- Roof, sides and rear of a QSFP28 port on a network card: guides, stops and latches the module. 20,000 a year.
- Datum: x back from the bracket's face, y from the port's axis, z from the board.
- Module 18.35 x 8.5, sliding on a separate floor whose top is at z 0.5. It stops at x 43.6; its latch shoulders are then at x 13.7, z 6. Cable pull 90 N.
- The floor laps the outside of the walls from the mouth (x -4.4) to x 8.3, and with 3.8 wide lugs at x 14, 23 and 32.
- Board 1.57 thick, plated holes of 1.05 at y ±9.45, x 9.5, 18.5, 27.5, 36.5, 47.5 and 53.5, and at x 55.875, y ±4.25.
- Receptacle 18.2 wide, up to x 53.5.
- A sink's shoe, 13 wide, comes through the roof from x 13.6 to 43.5. Its clip hooks on at x 18.5 and 38.5, under z 7.05.

One blank of hard-rolled nickel silver, 0.25 mm thick, folds into roof, walls and rear in a progressive die. The bore is 18.65 mm wide and 8.8 mm high over the floor, so the module has 0.3 mm of play.

The roof window is 13.2 mm wide. From its rear edge a 10 mm tab folds down 1.4 mm to stop the module. Two flaps lanced in the walls bend in 0.5 mm behind the module's shoulders. Pushed flush over 7.3 mm they see about 1.5 x 125,000 x 0.25 x 0.5 / 7.3² = 440 MPa, under the strip's 600. They taper from 3.6 to 2 mm, which spreads the bending along them. Their tips end at x 13.5, 0.2 mm short of the shoulders of a module on its stop: flaps that ended level with the shoulders, at x 13.7, would have no clearance to snap in and might not latch it.

Fourteen pins, 1.2 mm wide, press into the 1.05 mm holes; an eye in each lets it squeeze. Small lances leaning out by 25 degrees give the clip its hooks. Notches in the lower edge let the floor's lips and lugs through, and wings on the rear wall lap inside the sides.

The part in FreeCAD (millimetres):

```python
"""Cage shell."""

import math

import FreeCAD as App
import Part
from FreeCAD import Vector

BORE_W, BORE_H, CAGE_T, CAGE_R, CAGE_LIFT = 18.65, 8.8, 0.25, 0.25, 0.25
MOUTH_X, WALL_X, REAR_X, REAR_W = -4.4, 55.2, 56, 17.6
WALL_Y = (BORE_W + CAGE_T) / 2
FLOOR_Z = CAGE_LIFT + CAGE_T / 2
ROOF_Z = FLOOR_Z + BORE_H + CAGE_T
CAGE_TOP = ROOF_Z + CAGE_T / 2
STOP_X, STOP_W, STOP_DROP = MOUTH_X + 48, 10, 1.4
WINDOW_X0, WINDOW_X1, WINDOW_W = 13.2, STOP_X + 0.9, 13.2
FLAP_X, FLAP_L, FLAP_BENT, FLAP_Z, FLAP_W, FLAP_TIP, FLAP_IN, FLAP_GAP = STOP_X - 30.1, 7, 6, 6, 3.6, 2, 0.5, 0.3  # tapered latch flaps, which end 0.2 short of the module's shoulders
CATCH_XS, CATCH_Z, CATCH_W, CATCH_L, CATCH_RISE = [18.5, 38.5], 8.3, 3, 1.4, 25  # lances that the clip hooks under
PIN_XS = [9.5, 18.5, 27.5, 36.5, 47.5, 53.5]
PIN_W = 1.2
PIN_L = 2.2
EYE_W = 0.35
EYE_L = 1.1
EYE_Z = -0.9
REAR_PIN_Y, WING_X, WING_Y, WING_Z = 4.25, 53.7, WALL_Y - CAGE_T - 0.02, 8.6  # the rear wall's pins, and its wings that lap inside the side walls
LUG_XS = [14, 23, 32]
LUG_W = 3.8
LIP_X = 8.3
LAP_Z = CAGE_LIFT + CAGE_T + CAGE_R
ROOF_PEEPS, WALL_PEEPS, PEEP_X, PEEP_W, PEEP_PITCH = 5, 3, 4.5, 0.8, 2.75  # a row of small holes across roof and walls
PORT_Z = (FLOOR_Z + ROOF_Z) / 2

# section planes: the normal of XZ points to -Y, that of YZ to +X
XY = App.Rotation()
XZ = App.Rotation(Vector(1, 0, 0), 90)
YZ = App.Rotation(Vector(1, 1, 1), 120)


def folded(line, thickness):
    """The section of a bent strip, from its middle line: an end, bends (x, y, inside radius), an end."""
    points = [Vector(c[0], c[1], 0) for c in line]
    runs = [(b - a).normalize() for a, b in zip(points, points[1:])]
    half = thickness / 2
    # the ends of the straight runs and the middles of the bends, each with its direction
    stations = [(points[0], runs[0])]
    for p, bend, u, v in zip(points[1:], line[1:-1], runs, runs[1:]):
        radius = bend[2] + half
        angle = u.getAngle(v)
        reach = radius * math.tan(angle / 2)
        middle = p + (v - u).normalize() * (radius / math.cos(angle / 2) - radius)
        stations += [(p - u * reach, u), (middle, (u + v).normalize()), (p + v * reach, v)]
    stations.append((points[-1], runs[-1]))

    left = [Vector(p.x - half * u.y, p.y + half * u.x, 0) for p, u in stations]
    right = [Vector(p.x + half * u.y, p.y - half * u.x, 0) for p, u in stations][::-1]
    edges = []
    for side, other in ((left, right), (right, left)):
        edges.append(Part.LineSegment(side[0], side[1]))
        for start, middle, end, following in zip(side[1::3], side[2::3], side[3::3], side[4::3]):
            edges += [Part.Arc(start, middle, end), Part.LineSegment(end, following)]
        edges.append(Part.LineSegment(side[-1], other[0]))
    return Part.Face(Part.Wire([e.toShape() for e in edges]))


def polygon(points):
    corners = [Vector(x, y, 0) for x, y in points]
    return Part.makePolygon(corners + corners[:1])


def eye(x):
    """The upright slot in a press-fit pin."""
    r = EYE_W / 2
    low, high = EYE_Z - EYE_L / 2 + r, EYE_Z + EYE_L / 2 - r
    edges = [
        Part.LineSegment(Vector(x + r, low, 0), Vector(x + r, high, 0)),
        Part.Arc(Vector(x + r, high, 0), Vector(x, high + r, 0), Vector(x - r, high, 0)),
        Part.LineSegment(Vector(x - r, high, 0), Vector(x - r, low, 0)),
        Part.Arc(Vector(x - r, low, 0), Vector(x, low - r, 0), Vector(x + r, low, 0)),
    ]
    return Part.Wire([e.toShape() for e in edges])


def pinned(outline, eyes):
    """A flat section with eyes in its pins."""
    return Part.makeFace([polygon(outline)] + [eye(x) for x in eyes], "Part::FaceMakerBullseye")


def extruded(face, plane, start, length):
    """Set a section in its plane at start, and extrude it along the normal."""
    face.Placement = App.Placement(start, plane)
    return face.extrude(plane.multVec(Vector(0, 0, length)))


def block(x, y, z, length, width, height):
    """A box about its centre."""
    return Part.makeBox(length, width, height, Vector(x - length / 2, y - width / 2, z - height / 2))


def row(count):
    return [(i - (count - 1) / 2) * PEEP_PITCH for i in range(count)]


REAR_MID = REAR_X - CAGE_T / 2
SHELL_LINE = [(-WALL_Y, -PIN_L), (-WALL_Y, ROOF_Z, CAGE_R), (WALL_Y, ROOF_Z, CAGE_R), (WALL_Y, -PIN_L)]
REAR_LINE = [(WALL_X, ROOF_Z), (REAR_MID, ROOF_Z, CAGE_R), (REAR_MID, 0)]
WING_LINE = [(WING_X, -WING_Y), (REAR_MID, -WING_Y, CAGE_R), (REAR_MID, WING_Y, CAGE_R), (WING_X, WING_Y)]
STOP_LINE = [(WINDOW_X1, ROOF_Z), (STOP_X + CAGE_T / 2, ROOF_Z, CAGE_R), (STOP_X + CAGE_T / 2, ROOF_Z - CAGE_T / 2 - STOP_DROP)]
FLAP_ROOT = FLAP_X - FLAP_L - FLAP_GAP
FLAP_LINE = [(FLAP_ROOT, WALL_Y), (FLAP_X - FLAP_BENT, WALL_Y, 1), (FLAP_X, WALL_Y - FLAP_IN)]
PIN = [(0.35, 0), (PIN_W / 2, -0.5), (PIN_W / 2, -1.3), (0.15, -PIN_L)]


def about(x, half):
    return [(x - dx, z) for dx, z in half] + [(x + dx, z) for dx, z in half[::-1]]


def wall_edge():
    """The lower edge of a cage wall (X, Z) from mouth to rear: press-fit pins, and notches for the floor's lips and lugs."""
    notch = [(LUG_W / 2 + 0.1, 0), (LUG_W / 2 + 0.1, LAP_Z)]
    edge = [(MOUTH_X, LAP_Z), (LIP_X + 0.1, LAP_Z), (LIP_X + 0.1, 0)]
    for x, half in sorted([(x, PIN) for x in PIN_XS] + [(x, notch) for x in LUG_XS]):
        edge += about(x, half)
    return edge + [(WALL_X, 0)]


shell = extruded(folded(SHELL_LINE, CAGE_T), YZ, Vector(MOUTH_X, 0, 0), WALL_X - MOUTH_X)

wall_face = pinned([*wall_edge(), (WALL_X, CAGE_TOP), (MOUTH_X, CAGE_TOP)], PIN_XS)
walls = extruded(wall_face, XZ, Vector(0, BORE_W, 0), 2 * BORE_W)
shell = shell.common(walls)

wall_holes = [block(FLAP_ROOT + FLAP_L / 2 + FLAP_GAP, 0, FLAP_Z, FLAP_L + 2 * FLAP_GAP, 2 * BORE_W, FLAP_W + 2 * FLAP_GAP)]
wall_holes += [block(x, 0, CATCH_Z - CATCH_L / 2, CATCH_W, 2 * BORE_W, CATCH_L) for x in CATCH_XS]
wall_holes += [block(PEEP_X, 0, PORT_Z + dz, PEEP_W, 2 * BORE_W, PEEP_W) for dz in row(WALL_PEEPS)]

roof_holes = [block((WINDOW_X0 + WINDOW_X1) / 2, 0, ROOF_Z, WINDOW_X1 - WINDOW_X0, WINDOW_W, 2 * CAGE_T)]
roof_holes += [block(PEEP_X, y, ROOF_Z, PEEP_W, PEEP_W, 2 * CAGE_T) for y in row(ROOF_PEEPS)]
shell = shell.cut(wall_holes + roof_holes)

parts = []
for line, width in ((REAR_LINE, REAR_W), (STOP_LINE, STOP_W)):
    parts.append(extruded(folded(line, CAGE_T), XZ, Vector(0, width / 2, 0), width))
parts.append(extruded(folded(WING_LINE, CAGE_T), XY, Vector(0, 0, 0), WING_Z))

for y in (-REAR_PIN_Y, REAR_PIN_Y):
    parts.append(extruded(pinned(about(y, PIN), [y]), YZ, Vector(REAR_MID - CAGE_T / 2, 0, 0), CAGE_T))

for side in (-1, 1):
    flap_line = [(x, side * y, *r) for x, y, *r in FLAP_LINE]
    parts.append(extruded(folded(flap_line, CAGE_T), XY, Vector(0, 0, FLAP_Z - FLAP_W / 2), FLAP_W))
    for x in CATCH_XS:
        catch = block(0, 0, -CATCH_L / 2, CATCH_W, CAGE_T, CATCH_L)
        catch.rotate(Vector(0, 0, 0), Vector(1, 0, 0), side * CATCH_RISE)
        catch.translate(Vector(x, side * WALL_Y, CATCH_Z))
        parts.append(catch)

shell = shell.multiFuse(parts)

for side in (-1, 1):
    taper = Part.Face(polygon([(-FLAP_BENT + 0.2, side * FLAP_W / 2), (0, side * FLAP_TIP / 2), (0, side * FLAP_W / 2)]))
    shell = shell.cut(extruded(taper, XZ, Vector(FLAP_X + 0.02, BORE_W, FLAP_Z), 2 * BORE_W))

result = shell.removeSplitter()
Part.show(result)
```
